Thirty a year are needed of a housing for the small worm drive that spreads a robot finger; each hand has three, one of them mounted mirrored. Measure from the worm's middle, x forward. The motor's 8 mm nose enters from behind and its face seats at x = -11.5; a 1.5 mm cross pin passes the nose at x = -9.9, 2.5 mm off axis toward the wheel. An 8 mm thrust bearing lies behind the worm, whose tips are 6.8 mm across. In front, a bush with a 4.5 mm body and 6.4 mm flange seats at x = 5.4. The wheel is 2.8 mm wide, with its axis 9.15 or 10.4 mm from the worm's. The palm frame's face lies 5.4 mm beside the wheel's mid-plane. It has M2 threads at x = -4.4 and 1.5, 7 mm beyond the worm, and a rib 0.8 mm high from x = -4.5 to -1.5, which runs from 4.45 mm beyond the worm's axis to 3.65 mm on the wheel's side of it and has 1.2 mm corners. Thrust reaches 585 N.

Bearing seat, worm chamber and bush seat must be in line, so all are bored from the motor's end: 8 mm, 7.2 mm, then 4.5 mm through the front. I mill the body from 7075-T6 in four set-ups. It is 10.8 mm thick and 19.5 mm long, with about 1 mm of wall round the bores.

The two M2 screws shouldn't have to hold 585 N by friction. A groove therefore fits over the frame's rib with 0.04 mm of play and takes the thrust on the straight part of the rib's side: 585 N / (5.7 × 0.8 mm) = 128 MPa. The groove runs toward the wheel, so the housing can slide 0.1 mm either way to set the mesh before the screws are tightened. The slot toward the wheel is open and long enough for both wheel sizes.

Both faces have the groove, so the same piece also fits the mirrored place. The wheel's slot is 3.8 mm wide, 0.5 mm clear on each side.

CAD program (build123d, mm):

```python
"""Spread housing. The origin is the middle of the smaller wheel, which turns about y; the worm's middle lies at z = -9.15."""

import math
from collections import namedtuple
from build123d import *

Drive = namedtuple("Drive", "module worm_d thread neck_d neck journal_d seat_d thrust both_ways pin_d pin_x pin_r face tang tang_l tang_w motor_d motor_l wheel_w hexagon")
SMALL = Drive(module=0.5, worm_d=5.8, thread=3.5, neck_d=4.4, neck=5, journal_d=3, seat_d=8, thrust=3.5, both_ways=False, pin_d=1.5, pin_x=9.9, pin_r=2.5,
              face=11.5, tang=12.7, tang_l=2, tang_w=1.6, motor_d=10, motor_l=28, wheel_w=2.8, hexagon=5.5)
DIGIT_TEETH = 25
DIGIT_A = (SMALL.worm_d + SMALL.module * DIGIT_TEETH) / 2
SLIP = 0.04
LEAD_IN = 0.3
BUSH_D = 4.5
BUSH_FLANGE_D = 6.4
BUSH_FLANGE_T = 0.4
CLEAR = {1.6: 1.8, 2: 2.2, 2.5: 2.7, 3: 3.2, 4: 4.3}
KNUCKLE_Z = 3
CHIN_R, BOSS_R = 4.5, 5.3
CHIN_X = 8
SPINE_LOW = BOSS_R - DIGIT_A
SPINE_TOP = SPINE_LOW + 3.5
FRAME_TOP = KNUCKLE_Z + SPINE_LOW - BUSH_FLANGE_T - 0.1
BOX_HALF = SPINE_TOP + SMALL.wheel_w / 2 + KNUCKLE_Z - FRAME_TOP
BOX_SCREWS = [(x, -DIGIT_A - 7) for x in (-4.4, 1.5)]
BOX_KEY, KEY_H = (-4.5, -13.6, -1.5, -5.5), 0.8  # a rib on the frame takes a spread worm's thrust; the housing slides along it to set the mesh
UP = (0, 0, 1)
AHEAD = (1, 0, 0)
FAR = (0, 1, 0)


def point(place, *at):
    return tuple((place * Pos(*at)).position)


def way(place, along):
    return tuple((place * Pos(*along)).position - place.position)


def outline(*corners):
    """A closed outline through corners (u, v), each rounded by a third number."""
    spots, path = [Vector(*c[:2]) for c in corners], []
    for k, corner in enumerate(corners):
        at = spots[k]
        a, b = (spots[k - 1] - at).normalized(), (spots[(k + 1) % len(spots)] - at).normalized()
        r, half = (corner[2] if len(corner) > 2 else 0), math.acos(max(-1, min(1, a.dot(b)))) / 2
        path.append([at + a * r / math.tan(half), at + (a + b).normalized() * (r / math.sin(half) - r), at + b * r / math.tan(half)] if r else [at])
    with BuildSketch(mode=Mode.PRIVATE) as sketch:
        with BuildLine():
            for before, corner in zip(path[-1:] + path, path):
                if (corner[0] - before[-1]).length > 1e-6:
                    Line(before[-1], corner[0])
                if len(corner) == 3:
                    ThreePointArc(*corner)
        make_face()
    return sketch.sketch


def oblong(u0, v0, u1, v1, r=0):
    return outline((u0, v0, r), (u1, v0, r), (u1, v1, r), (u0, v1, r))


def disc(d, u=0, v=0):
    with BuildSketch(mode=Mode.PRIVATE) as sketch:
        with Locations((u, v)):
            Circle(d / 2)
    return sketch.sketch


def pad(axis, start, end, *sketches, mode=Mode.ADD):
    """Extrudes sketches along an axis: drawn in (y, z) for "x", (x, z) for "y" and (x, y) for "z"."""
    plane, along = {"x": (Plane.YZ.offset(start), AHEAD), "y": (Plane.XZ.offset(-start), FAR), "z": (Plane.XY.offset(start), UP)}[axis]
    for sketch in sketches:
        extrude(plane * sketch, end - start, dir=along, mode=mode)


def pocket(axis, start, end, *sketches):
    pad(axis, start, end, *sketches, mode=Mode.SUBTRACT)


def through(axis, *sketches):
    pocket(axis, -200, 200, *sketches)


def hole(d, at, along, depth):
    extrude(Plane(at, z_dir=along) * disc(d), depth, dir=along, mode=Mode.SUBTRACT)


def bearing_seat(d, at, along, depth):
    """A bore with a lead-in at its mouth."""
    section = Plane(at, z_dir=along).location * (Plane.XZ * outline((0, 0), (d / 2 + LEAD_IN, 0), (d / 2, LEAD_IN), (d / 2, depth), (0, depth)))
    revolve(section, Axis(at, along), mode=Mode.SUBTRACT)


def bush_seat(drive):
    """From the worm's middle to the face under its bush's flange."""
    return drive.neck + (drive.thrust + 0.1) * drive.both_ways + BUSH_FLANGE_T


def worm_bore(drive, place, a, clock=0, beyond=4):
    """One seat for thrust bearing and motor's nose, the worm's chamber, the seat of its bush, and the hole for the motor's pin."""
    axis = place * Pos(0, 0, -a) * Rot(clock, 0, 0)
    mouth, along = point(axis, -drive.face, 0, 0), way(axis, AHEAD)
    bearing_seat(drive.seat_d, mouth, along, drive.face + (drive.neck + drive.thrust if drive.both_ways else 0.2 - drive.neck))
    hole(BUSH_FLANGE_D + 0.1 if drive.both_ways else drive.worm_d + 2 * drive.module + 0.4, mouth, along, drive.face + bush_seat(drive))
    hole(BUSH_D, mouth, along, drive.face + bush_seat(drive) + beyond)
    hole(drive.pin_d, point(axis, -drive.pin_x, -drive.motor_d, drive.pin_r), way(axis, FAR), 2 * drive.motor_d)


with BuildPart() as housing:
    pad("y", -BOX_HALF, BOX_HALF, outline((CHIN_X, CHIN_R - DIGIT_A), (-5.9, CHIN_R - DIGIT_A), (-7, 5 - DIGIT_A), (-SMALL.face, 5 - DIGIT_A), (-SMALL.face, -5 - DIGIT_A, 1),
                                          (-7, BOX_SCREWS[0][1] - 2.2, 2), (3, BOX_SCREWS[0][1] - 2.2, 2), (CHIN_X, -4.3 - DIGIT_A, 1)))
    pocket("z", -15, 0, *[outline((4, side * BOX_HALF), (CHIN_X, side * 4.2), (CHIN_X, side * BOX_HALF)) for side in (-1, 1)])
    pocket("z", 2.8 - DIGIT_A, 0, oblong(-6.4, -1.9, 6.4, 1.9, 1.1))
    for side in (-1, 1):
        pocket("y", side * (BOX_HALF - KEY_H - 0.1), side * BOX_HALF, oblong(BOX_KEY[0] - SLIP / 2, BOX_KEY[1] - 0.5, BOX_KEY[2] + SLIP / 2, 0, 1.2))
    through("y", *[disc(CLEAR[2], *at) for at in BOX_SCREWS])
    worm_bore(SMALL, Pos(0, 0, 0), DIGIT_A)

result = housing.part
```
